When the latch of a small centrifuge lets go, two sprung pins push the lid up. Design the pin. Heights are from the downward-facing shoulder inside its upright ABS barrel.

- Below the shoulder the bore is 6.8 mm across; above it a 5.25 mm hole leads out to the lid.
- The pin goes in from below and must not leave through the top.
- With the lid open, its end stands at +12.5 mm. The shut lid holds it about 3.4 mm lower; allow 4.5 mm of travel.
- The lid's hinge lies 118 mm behind the pin and 28 mm below its raised end, so the rim slides across the end. The rim slopes sideways by about 0.5 mm per mm.
- The spring is 3 mm outside, of 0.3 mm wire, with 20 active coils and a free length of 20.5 mm. It stands on a seat at -6 mm and is 16 mm long with the lid open. It gives 0.8 N there, and 1.6 N at full travel.
- Spills, detergent and 70% ethanol reach the pin.
- We need 40,000 a year.

The spring decides this shape. Its 20 coils of 0.3 mm wire take at least 6 mm even when solid, and the whole space between shoulder and seat is 6 mm. So the spring has to go inside the pin, which becomes a cup. The pocket ends at +10 mm, where the 16 mm spring from the seat at -6 mm reaches. It is 3.15 mm wide at that end, close enough to keep a long, thin spring from bowing.

A flange 6.4 mm across catches under the 5.25 mm hole by almost 0.6 mm all round. It is 1.5 mm thick, which leaves 6 - 1.5 = 4.5 mm of travel.

The rim meets the pin at a slant and slides 3.4 × 28 / 118 = 0.8 mm across it. I round the end with a 2.2 mm radius so that no edge catches.

Injection-moulded acetal slides on ABS without grease and stands the cleaning. The shank tapers from 5.0 to 4.8 mm, half a degree a side for release, and the wall round the pocket stays an even 0.85 mm.

The part in OpenSCAD (millimetres):

```openscad
// Lift pin.

$fn = 96;

lift_d = 5;
lift_top = 82.5;
lift_stop_z = 70;
lift_bore = 6.8;
lift_flange = 1.5;
taper = 0.5;
eps = 0.01;

h = lift_top - lift_stop_z;
r = lift_d / 2;

module lift_hollow() {
    // The spring's seat in the pin
    z0 = h - lift_d / 2;
    depth = z0 + lift_flange + eps;
    translate([0, 0, z0 - depth])
        cylinder(h = depth, r1 = 3.15 / 2 + depth * tan(taper), r2 = 3.15 / 2);
}

module pin_body() {
    top_r = (lift_d - 0.2) / 2;
    flange_r = (lift_bore - 0.4) / 2;
    round_r = r - 0.3;
    // Centre of the rounding, tangent to the top and the drafted side
    round_x = top_r + round_r * tan(taper) - round_r / cos(taper);
    steps = 32;

    rotate_extrude()
        polygon(concat(
            [[0, -lift_flange], [flange_r, -lift_flange], [flange_r, 0],
             [top_r + h * tan(taper), 0]],
            [for (i = [0:steps])
                let (a = taper + (90 - taper) * i / steps)
                [round_x + round_r * cos(a), h - round_r + round_r * sin(a)]],
            [[0, h]]
        ));
}

difference() {
    pin_body();
    lift_hollow();
}
```
